A welding carriage follows a stiffener by rollers at the ends of two arms. This piece holds a roller on its arm and lets the welder set its height.

Datum: the arm's end face for x, outward; the steel plate for z.

- Arm end: 10 mm wide, z 25 to 50, with an M5 thread at z 45.
- Roller: 26 mm in diameter, upright axis at x 16, mid-height at z 18.8 in the middle setting.
- Its shoulder pin hangs from a seat at z 24, with 13 mm of M8 thread upward for a washer and nut.
- Height setting: at least 5 mm up and down.
- Only the roller may touch the stiffener, which stands at x 29.
- Load: 128 N on the roller, toward the arm.
- Place: beside the arc, in spatter.

Yearly need: 600.

An upright face for the arm and a level one for the pin make a simple angle. It is laser cut from 3 mm S355 and bent once, with a 3 mm inner radius, then zinc-plated.

The upright leg is 33 mm high and 20 mm wide. Its slot lets the bracket move 6 mm each way past the M5 screw. The level leg has an 8.2 mm hole for the pin's thread and ends at x 26, so it stays 3 mm short of the stiffener.

The load is worst at the lowest setting. The roller then stands 12.2 mm below the arm's lower edge: 128 N x 12.2 mm = 1.6 N m. The leg is solid there, and 20 x 3 mm gives 30 mm³, so the stress is 52 MPa. Steel of this grade has plenty in reserve for knocks.

The part in OpenSCAD (millimetres):

```openscad
// Roller bracket. The arm's end face, the brief's datum for x, lies at x = 213 here; the steel plate is z = 0.

$fn = 96;
eps = 0.01;

CLEAR = 5.5;  // M5
ARM_END = 213;
BRACKET_T = 3;
BRACKET_W = 20;
BRACKET_Z = 24;
BRACKET_H = 33;
BRACKET_SCREW_Z = 45;
ROLLER_X = 229;

module drilled(d, depth) {
    translate([0, 0, -depth - eps])
        cylinder(d = d, h = depth + 2 * eps);
}

function arc(centre, r, from, to, steps = 24) =
    [for (i = [0:steps])
        let (a = from + (to - from) * i / steps)
        centre + r * [cos(a), sin(a)]];

// The section of a bent sheet, its outer corner at the origin: the bend has an inner radius of one thickness.
module strip(length, height, t) {
    bend = [2 * t, 2 * t];
    polygon(concat(
        [[0, height]],
        arc(bend, 2 * t, 180, 270),
        [[length, 0], [length, t]],
        arc(bend, t, 270, 180),
        [[t, height]]
    ));
}

module bracket() {
    difference() {
        translate([ARM_END, 0, BRACKET_Z])
            rotate([90, 0, 0])
                linear_extrude(BRACKET_W, center = true)
                    strip(ROLLER_X + 10 - ARM_END, BRACKET_H, BRACKET_T);

        // sets the roller's height
        hull()
            for (z = [-6, 6])
                translate([ARM_END - eps, 0, BRACKET_SCREW_Z + z])
                    rotate([0, 90, 0])
                        cylinder(d = CLEAR, h = BRACKET_T + 2 * eps);

        translate([ROLLER_X, 0, BRACKET_Z + BRACKET_T])
            drilled(8.2, BRACKET_T);
    }
}

bracket();
```
